A moving carriage has to pull the free end of its cable chain along. Design the link between them.

- Carriage: its top edge is 16 mm deep, with two M4 threads 40 mm apart along the travel, at mid-depth.
- Chain: 50 mm wide. The top of its end bracket is level with the carriage's top. The wall there is 3 mm thick and has two holes for M4, 32 mm apart across the chain. Their middle lies 113 mm behind the carriage's threads and 14 mm along the travel from the threads' midpoint.
- Nuts can be reached under the bracket's wall.
- Load: 50 N either way along the travel, and 10 N of hanging chain and cable.
- Room above: 60 mm.
- Dry indoor air. 200 a year.

Carriage and chain bracket end at the same height, so a flat plate laid over both does the job without a fold. I cut it by laser from 3 mm 6061-T6, tumble the edges because cables pass close by, and anodise it.

It measures 60 × 146 mm. The length runs from the carriage's front face to the far side of the chain. The width takes both M4 screws at 40 mm with 10 mm beyond each.

Along the travel the plate works on edge: 50 N × 113 mm / 1440 mm³ = 4 MPa at the carriage screws' holes. The same moment loads the two carriage screws with about 140 N each. Downward it is weaker: 10 N bends it by about 0.4 mm at the chain, which does no harm. Light material suits a piece that is accelerated all day.

CAD program (build123d, mm):

```python
"""Tow plate. Lies on the carriage and tows the X chain.

X runs along the travel, Y towards the carriage's front, Z up. The midpoint of the carriage's two threads, on its top edge, lies at (70, -44, 1333).
"""

import math
from dataclasses import dataclass, replace
from build123d import *

X, Y, Z = Vector(1, 0, 0), Vector(0, 1, 0), Vector(0, 0, 1)
TURNED = Rot(0, 0, 180)
CAP, BUTTON = "ISO4762", "ISO7380"
PITCH = {2: 0.4, 2.5: 0.45, 3: 0.5, 4: 0.7, 5: 0.8, 6: 1, 8: 1.25, 10: 1.5, 20: 1.5, 24: 3}  # M20 is a fine thread
CLEARANCE = {2: 2.4, 2.5: 2.9, 3: 3.4, 4: 4.5, 5: 5.5, 6: 6.6, 8: 9, 10: 11}
COUNTERBORE = {2.5: 5.5, 3: 6.5, 4: 8, 5: 10, 6: 11}


def beyond(start, size):
    return tuple(sorted((start, start + size)))


def mid(span):
    return (span[0] + span[1]) / 2


def extent(span):
    return span[1] - span[0]


def row(count, pitch, middle=0):
    return [middle + (k - (count - 1) / 2) * pitch for k in range(count)]


def grid(xs, ys, zs):
    xs, ys, zs = (v if isinstance(v, (list, tuple)) else [v] for v in (xs, ys, zs))
    return [Vector(x, y, z) for x in xs for y in ys for z in zs]


def point_at(place, point):
    return (place * Pos(Vector(point))).position


def way_at(place, way):
    return point_at(place, way) - place.position


@dataclass(frozen=True)
class Bolts:
    """A screw pattern. Its points lie on the tapped face; the heads bear at `grip` along `out`, `sunk` deep in their piece."""
    d: float
    length: float
    grip: float
    out: Vector
    points: list
    head: str = CAP
    sunk: float = 0

    @property
    def depth(self):
        return math.ceil(self.length - self.grip + 1.5 * PITCH[self.d])

    def at(self, place):
        return replace(self, out=way_at(place, self.out), points=[point_at(place, p) for p in self.points])

    def hand(self, side):
        """The pattern on the right (1) or the left (-1)."""
        return replace(self, out=Vector(side * self.out.X, self.out.Y, self.out.Z), points=[Vector(side * p.X, p.Y, p.Z) for p in self.points])

    def both_ends(self):
        """The pattern at the front and at the rear of the right side."""
        return self, self.hand(-1).at(TURNED)


SHEET = 2
BEAM_Y = (-190, -80)
BEAM_Z = (1040, 1206)
CARRIAGE_Y = beyond(BEAM_Y[1] + 28, 16)
CARRIAGE_Z = (995, 1333)
CHAIN_W = 50
CHAIN_H = 25
CHAIN_R = 50
CHAIN_WALL = 3
X_CHAIN_AT = Pos(96, -157, BEAM_Z[1] + SHEET) * TURNED
MAST_T = 3
CHAIN_SCREWS = Bolts(4, 12, CHAIN_WALL + MAST_T, Z, grid(12, row(2, 32), 2 * CHAIN_R + CHAIN_H - CHAIN_WALL), BUTTON)
TOW_SCREWS = Bolts(4, 12, MAST_T, Z, grid(row(2, 40, 70), mid(CARRIAGE_Y), CARRIAGE_Z[1]))


def rect(u, v, radius=0):
    return [(u[0], v[0], radius), (u[1], v[0], radius), (u[1], v[1], radius), (u[0], v[1], radius)]


def sketch(corners):
    """A face from corners (u, v) or (u, v, radius)."""
    points, ends, edges = [Vector(*c[:2]) for c in corners], [], []
    for k, (corner, p) in enumerate(zip(corners, points)):
        radius = corner[2] if len(corner) > 2 else 0
        a, b = (points[k - 1] - p).normalized(), (points[(k + 1) % len(points)] - p).normalized()
        half = math.radians(a.get_angle(b)) / 2
        setback = radius / math.tan(half)
        ends.append((p + a * setback, p + (a + b).normalized() * (radius / math.sin(half) - radius) if radius else None, p + b * setback))
    for (start, crown, end), following in zip(ends, ends[1:] + ends[:1]):
        if crown is not None:
            edges.append(Edge.make_three_point_arc(start, crown, end))
        if (following[0] - end).length > 1e-6:
            edges.append(Edge.make_line(end, following[0]))
    return Face(Wire(edges))


def pad(axis, span, *outlines, mode=Mode.ADD):
    """Extrudes outlines over a span: (y, z) along X, (x, z) along Y, (x, y) along Z, or along a plane's normal."""
    plane = axis if isinstance(axis, Plane) else Plane.YZ if axis == X else Plane.XZ if axis == Y else Plane.XY
    start = plane.offset(-span[1] if axis is Y else span[0])
    extrude([start * sketch(o) for o in outlines], amount=extent(span), dir=plane.z_dir, mode=mode)


def holes(steps):
    """Cuts round steps (start, way, diameter, depth) in one go."""
    add([Solid.make_cylinder(d / 2, depth, Plane(start, z_dir=way)) for start, way, d, depth in steps if depth], mode=Mode.SUBTRACT)


def drilled(*patterns):
    """Clearance holes and counterbores."""
    holes(step for b in patterns for p in b.points
          for step in ((p, b.out, CLEARANCE[b.d], b.grip), (p + b.out * b.grip, b.out, COUNTERBORE.get(b.d), b.sunk)))


with BuildPart() as p:
    pad(Z, beyond(CARRIAGE_Z[1], MAST_T), rect((40, 100), (X_CHAIN_AT.position.Y - CHAIN_W / 2, CARRIAGE_Y[1]), 3))
    drilled(TOW_SCREWS, CHAIN_SCREWS.at(X_CHAIN_AT))

result = p.part
```
